Two plates, one at each end, tie a small crank together; the crank swings 100 degrees in a spring-driven switch mechanism. Each plate joins a central pivot, whose seat is 6.03 mm in diameter with an 8 mm shoulder, to two hardened 5 m6 dowel pins 13 mm to either side of it. No play is allowed, since the pins take blows. At dead centre a spring pushes each pin toward the pivot with 269 N, half of it on each plate. The plate turns in a gap of 3.5 mm, between a fixed flange and spring seats that reach inward to 15.5 mm from the axis at dead centre and to 8.5 mm at the ends of the swing. Around it, nothing stands within 25 mm. 40,000 plates a year are needed.

The joints must be free of play, so all three pins are pressed in. That asks for a tough, soft plate: S355, pierced and blanked, with the holes reamed afterwards because a pierced wall is too rough and tapered for a press fit. They are masked when the plate is zinc plated.

The plate is 3 mm thick. In the 3.5 mm gap that leaves 0.2 mm to the flange and 0.3 mm to the spring seats.

It is a plain bar, 37.2 x 12.4 mm with 5 mm corners. The pivot hole is 6.00 mm, the pin holes 4.97 mm. The width leaves 3.2 mm of steel beside the pivot and 3.7 mm beside the pins, enough to hold the press fits. Strength does not decide it: 135 N on 2 x 3.2 x 3 mm is 7 N/mm². The bar is symmetrical, so it cannot be fitted the wrong way round.

CAD program (build123d, mm):

```python
"""Crank plate."""

from build123d import *

CUT = Mode.SUBTRACT
TIGHT = 0.03
PIN_D = 5
PIVOT_D = 6
PLATE = 3
CRANK_R = 13
TIGHT_D = PIN_D - TIGHT
CRANK_HALF = [(CRANK_R + 5.6, -6.2, 5), (CRANK_R + 5.6, 6.2, 5)]


def symmetric(half):
    return half + [(-x, y, r) for x, y, r in half[::-1]]


def outline(corners):
    """The face inside corners (x, y, radius)."""
    with BuildSketch(mode=Mode.PRIVATE) as face:
        Polygon(*[c[:2] for c in corners], align=None)
        for x, y, radius in corners:
            if radius:
                fillet(face.vertices().sort_by_distance((x, y, 0))[0], radius)
    return face.sketch


def circles(places, d, mode=Mode.ADD):
    with Locations(*places):
        Circle(d / 2, mode=mode)


def stamping(corners, thickness, holes=(), slots=(), windows=()):
    """A flat blank with round holes (x, y, d), slots (from, to, width) and windows (corners)."""
    with BuildPart() as blank:
        with BuildSketch():
            add(outline(corners))
            for x, y, d in holes:
                circles([(x, y)], d, CUT)
            for a, b, width in slots:
                SlotCenterPoint((Vector(a) + Vector(b)) / 2, b, width, mode=CUT)
            for window in windows:
                add(outline(window), mode=CUT)
        extrude(amount=thickness)
    return blank.part


DRIVE_HOLES = [(-CRANK_R, 0, TIGHT_D), (CRANK_R, 0, TIGHT_D)]
CRANK_PLATE = (symmetric(CRANK_HALF), PLATE, [(0, 0, PIVOT_D), *DRIVE_HOLES])

result = stamping(*CRANK_PLATE)
```
